An outdoor substation's switch has its handle in a pocket that is open to the rain. The spindle passes through the pocket and turns 120° with everything pinned to it. Distances are in mm from the inner end of the inner bearing, positive towards the outer one.

- Two plain bearings, reamed in line to 25: from 0 to 27.5 and from 117.5 to 145.
- Five pieces with 25 bores, each held by a hardened cross pin of 6 mm: door cam at −48.5, crank at −6.5, drive dog at 47, position flag at 80, lock sector at 151.5.
- The first four pins are parallel. The sector's is turned 30° clockwise, seen from its end.
- The cam's far face is at −68.5, the sector's at 157.5.
- A hand may pull with 250 N on the 600 mm handle, which turns freely from 28.5 to 40.5 and drives the dog. The torque leaves at the crank.
- Annual quantity: 40.

Rain reaches the spindle, and its bearings would wear through any plating, so it should be stainless throughout. The cross pins decide which grade. The handle gives 250 × 0.6 = 150 N m, and a 6 mm pin presses on its hole's edge with up to 6 × 150,000/(6 × 24.94²) = 241 MPa. Type 304 yields at about 205, so its holes would wear oval. I take 17-4PH, bought already aged (H1150), which yields at about 725 and needs no heat treatment here.

The shape stays a plain bar, because every piece is located by its pin. It is cut to 236 mm, chamfered, and ground to 24.94, which leaves 0.06 mm in the bearings. It projects 4 mm beyond the cam and 6 beyond the sector.

The five cross holes are reamed to 5.98, so that they grip the pins.

The part in CadQuery (millimetres):

```python
"""Handle spindle, along z. The inner end of the inner bearing is at z = 382.5 (ROD_Z), and the outer bearing lies towards +z."""

from math import cos, radians, sin
import cadquery as cq

FRAME_T = 4
BASE_HALF = 350
SPINDLE_PIN = 6
HANDLE_SWING = 120
PLAY = 0.5
FIT = 0.06
TIGHT = 0.02
BUSH_FLANGE = 3
DISC_T = 12
LEVER_T = 16
HANDLE_T = 12
DISC_Z = BASE_HALF + BUSH_FLANGE + PLAY
LEVER_Z = DISC_Z + DISC_T + PLAY
ROD_Z = LEVER_Z + LEVER_T + PLAY
POCKET_W = 90
POCKET_Z = 410
SPINDLE_D = 25
BOSS_L = POCKET_Z - FRAME_T - ROD_Z
CAM_Z = 314
PADLOCK_Z = 42
SECTOR_TURN = HANDLE_SWING / 2 - 90
CAM_HUB_L = 16

HANDLE_Z, FLAG_Z = (POCKET_Z + z + PLAY + HANDLE_T / 2 for z in (PLAY, PADLOCK_Z + FRAME_T))
SPINDLE_PINS = (CAM_Z + HANDLE_T + CAM_HUB_L / 2, ROD_Z - PLAY - HANDLE_T / 2, HANDLE_Z + HANDLE_T + PLAY, FLAG_Z)  # cam, crank, dog, flag
SECTOR_Z = POCKET_Z + POCKET_W + FRAME_T + BOSS_L + PLAY + HANDLE_T / 2


def pinned_shaft(d, start, end, pin, stations):
    pins = (
        cq.Workplane("YZ")
        .pushPoints([(0, z) for z in stations])
        .circle((pin - TIGHT) / 2)
        .extrude(d, both=True)
    )
    return (
        cq.Workplane("XY", origin=(0, 0, start))
        .circle((d - FIT) / 2)
        .extrude(end - start)
        .edges("%CIRCLE")
        .chamfer(1.5)
        .cut(pins)
    )


way = cq.Vector(cos(radians(SECTOR_TURN)), sin(radians(SECTOR_TURN)), 0)
sector_pin = (
    cq.Workplane(cq.Plane(origin=(0, 0, SECTOR_Z), xDir=(0, 0, 1), normal=way))
    .circle((SPINDLE_PIN - TIGHT) / 2)
    .extrude(SPINDLE_D, both=True)
)

result = pinned_shaft(SPINDLE_D, CAM_Z - 4, SECTOR_Z + HANDLE_T, SPINDLE_PIN, SPINDLE_PINS).cut(sector_pin)
```
